We need the holder that carries the battery under a toy quadcopter. The customer slides the battery in from the tail and takes it out by hand, without tools, after every flight.

Datum: central axis at floor level, y to the tail, z up, in mm. The battery is a soft pouch, 20 wide, 37 long, 7 high, centred on the axis, 10 g with its plug. Its underside lies at z 20.2 on the axis and falls 4° toward the tail. Foam presses on it from above, and two skids on the frame, 0.8 mm above its top at y 8.3 to 10.8, limit how far it can lift. It must stay put at 30 times its weight, about 3 N.

The frame above offers two bosses at (±13.1, 0), faces at z 26.5, with 0.95 mm pilot holes for 1.2 x 4 screws. It also has side walls at x ±11.3, undersides at z 26.5, and flat faces at (±11.3, -13.1), z 29.5.

Stay 14 mm off the floor for hard landings. A plug hangs down from y 27.8 rearward. 200,000 a year.

A pouch cell must not be pinched, so the bay is 21 x 37.8 mm and a catch behind the cell keeps it from sliding out. I mould bay and catch as one piece in PA6, which stands repeated flexing.

The catch is one end of a rocker, 6 mm wide, on a 3 mm bar that twists between the two screw wells. It stands 1.6 mm above the bed, and its sloped back lets the cell ride over on the way in. Pushing up the thumb piece at the front end swings the catch down. It needs about 1.1 mm of thumb travel and has 2.2 mm. I estimate release at 3.5 N on the cell; that needs testing.

Two 1 mm rails with 2.2 mm kerbs guide the sides, and a 3 mm stop closes the front. The mouth flares by 1.6 mm a side. Front posts and the flared rear guides bear on the frame, so the two screws do not have to resist tipping alone. The lowest point is about 16 mm off the floor.

CAD program (FreeCAD, mm):

```python
"""Battery cradle."""

import math
import FreeCAD as App
import Part
from FreeCAD import Vector

DRAFT = 1
TAPER = 0.1
BOOM_Z = 32
CLEAR_D = 1.35
FRAME_SOCKET = 5
DECK_Z = BOOM_Z - FRAME_SOCKET / 2
WALL_AT = 11.3
BEAM_Z = 26.5
CRADLE_SCREW_X = 13.1
CRADLE_SCREWS = [(-CRADLE_SCREW_X, 0), (CRADLE_SCREW_X, 0)]
CELL_W = 20
CELL_L = 37
BAY_W = CELL_W + 1
BAY_L = CELL_L + 0.8
CELL_Z, CELL_TILT = 20.2, 4  # degrees, tail down
CRADLE_T, RAIL_IN, RAIL_END, RAIL_KERB_H, END_STOP_H = 1, 7, 12.5, 2.2, 3
POST_D, POST_Y = 1.6, 13.1
FLARE_L, FLARE_W = 4, 1.6  # the bay's mouth widens by so much a side
WELL_D, WELL_BORE, WELL_T = 4.6, 3.2, 0.9
ROCKER_W, ROCKER_T, ROCKER_SINK, ROCKER_GAP, BAR_W = 6, 2.2, 0.3, 1.2, 3  # a rocker on a twisting bar: a catch behind, a thumb piece in front
CATCH_H, CATCH_LAND, CATCH_L, CATCH_TIP = 1.6, 0.8, 6.5, 0.5  # it frees at 3.5 N, or at 9.5 N on the thumb piece
THUMB_L, THUMB_DROP, THUMB_T = 13.5, 2.2, 1.5


def tan(degrees):
    return math.tan(math.radians(degrees))


def bed_z(y):
    return CELL_Z - y * tan(CELL_TILT)


def at_cell():
    return App.Placement(Vector(0, 0, CELL_Z), App.Rotation(Vector(1, 0, 0), -CELL_TILT))


def cradle_underside():
    return App.Placement(Vector(0, 0, -CRADLE_T), App.Rotation()) * at_cell()


def cradle_side():
    """The cell's plane of symmetry: x runs along the bed toward the tail, y up from it."""
    return at_cell() * App.Placement(Vector(0, 0, 0), App.Rotation(Vector(1, 1, 1), 120))


def polygon(place, points):
    corners = [place.multVec(Vector(x, y, 0)) for x, y in points]
    return Part.Face(Part.makePolygon(corners + corners[:1]))


def rectangle(place, x0, y0, x1, y1):
    return polygon(place, [(x0, y0), (x1, y0), (x1, y1), (x0, y1)])


def side_prism(points, half_width):
    """A profile on the cradle's side plane, extruded to both sides."""
    profile = polygon(cradle_side(), points).translated(Vector(-half_width, 0, 0))
    return profile.extrude(Vector(2 * half_width, 0, 0))


def inset(points, distance):
    """The corners of a counterclockwise polygon, with its sides moved inward."""
    corners = [Vector(x, y, 0) for x, y in points]
    moved = []
    for i, corner in enumerate(corners):
        before = corner - corners[i - 1]
        after = corners[(i + 1) % len(corners)] - corner
        n1 = Vector(-before.y, before.x, 0).normalize()
        n2 = Vector(-after.y, after.x, 0).normalize()
        p = corner + (n1 + n2) * (distance / (1 + n1.dot(n2)))
        moved.append((p.x, p.y))
    return moved


bed, end, wall, low = at_cell(), BAY_L / 2, BAY_W / 2, CELL_Z - ROCKER_T - CRADLE_T
top, bottom = -ROCKER_SINK, -ROCKER_SINK - ROCKER_T
guide = [(wall, RAIL_END - FLARE_L - POST_D), (wall + CRADLE_T, RAIL_END - FLARE_L - POST_D), (wall + CRADLE_T, RAIL_END - FLARE_L),
         (wall + CRADLE_T + FLARE_W, RAIL_END), (wall + FLARE_W, RAIL_END), (wall, RAIL_END - FLARE_L)]

# two rails and a front bar, with room for the rocker and its bar between them
outline = [(RAIL_IN + CRADLE_T, -end - CRADLE_T), (WALL_AT + POST_D / 2, -POST_Y - POST_D / 2), (WALL_AT + POST_D / 2, RAIL_END - FLARE_L), guide[3]]
rails = polygon(bed, outline + [(-x, y) for x, y in outline[::-1]])
front = -THUMB_L - ROCKER_GAP
rails = rails.cut(rectangle(bed, -RAIL_IN, front, RAIL_IN, front + BAY_L))
rails = rails.cut(rectangle(bed, -wall, -BAR_W / 2 - ROCKER_GAP, wall, BAR_W / 2 + ROCKER_GAP))
cradle = rails.extrude(Vector(0, 0, -2 * CRADLE_T))  # the underside is trimmed below
cradle = cradle.cut(side_prism([(RAIL_END - 2 * CRADLE_T, 0), (RAIL_END, -CRADLE_T / 2), (RAIL_END + 1, -CRADLE_T / 2), (RAIL_END + 1, 0)], wall))

# a stop in front of the cell, and a kerb along each side
parts = [rectangle(bed, -RAIL_IN, -end - CRADLE_T, RAIL_IN, -end).extrude(Vector(0, 0, END_STOP_H))]
for x in (-wall - CRADLE_T, wall):
    parts.append(rectangle(bed, x, -POST_Y, x + CRADLE_T, RAIL_END - FLARE_L).extrude(Vector(0, 0, RAIL_KERB_H)))

# the front posts bear on the frame's flat faces at DECK_Z; the rear ones flare to lead the cell in, and bear under the side walls
foot = bed_z(-POST_Y) - CRADLE_T / 2
root = foot + CRADLE_T / 4
root_r = POST_D / 2 - TAPER * (root - foot) / (DECK_Z - foot)
for x in (-WALL_AT, WALL_AT):
    parts.append(Part.makeCone(root_r, POST_D / 2 - TAPER, DECK_Z - root, Vector(x, -POST_Y, root)))
guide_z = bed_z(RAIL_END) - CRADLE_T
sections = []
for z in (guide_z - CRADLE_T / 2, BEAM_Z):
    points = inset(guide, (z - guide_z) * tan(DRAFT / 2))
    sections.append(Part.makePolygon([Vector(x, y, z) for x, y in points + points[:1]]))
post = Part.makeLoft(sections, True, True)
parts += [post, post.mirror(Vector(0, 0, 0), Vector(1, 0, 0))]

# the screws go in from below, through two wells
for x, y in CRADLE_SCREWS:
    parts.append(Part.makeCone(WELL_D / 2 + 1.5 * TAPER, WELL_D / 2, BEAM_Z - low, Vector(x, y, low)))
for part in parts:
    cradle = cradle.fuse(part)
below = Part.makeBox(80, 80, 30, Vector(-40, -40, -30)).transformed(cradle_underside().toMatrix())
cradle = cradle.cut(below)

# the rocker: the cell rides over its ramp, and a push on the thumb piece under the belly swings the catch down
rocker = side_prism([(-THUMB_L, -THUMB_DROP - THUMB_T), (-BAR_W / 2, bottom), (end + CATCH_L, bottom), (end + CATCH_L, bottom + CATCH_TIP),
                     (end + CATCH_LAND, CATCH_H), (end, CATCH_H), (end, top), (-BAR_W / 2, top), (-THUMB_L, -THUMB_DROP)], ROCKER_W / 2)
bar = Part.makeBox(2 * CRADLE_SCREW_X, BAR_W, ROCKER_T, Vector(-CRADLE_SCREW_X, -BAR_W / 2, bottom))
rocker = rocker.fuse(bar.transformed(bed.toMatrix()))
for x, y in CRADLE_SCREWS:
    ring = Part.makeCone(WELL_D / 2, WELL_D / 2 + TAPER / 2, ROCKER_T, Vector(x, y, bottom))
    rocker = rocker.fuse(ring.transformed(bed.toMatrix()))
cradle = cradle.fuse(rocker)
for x, y in CRADLE_SCREWS:
    cradle = cradle.cut(Part.makeCone(WELL_BORE / 2 + TAPER, WELL_BORE / 2, BEAM_Z - WELL_T - low, Vector(x, y, low)))
    cradle = cradle.cut(Part.makeCylinder(CLEAR_D / 2, BEAM_Z - low, Vector(x, y, low)))

result = cradle.removeSplitter()
Part.show(result)
```
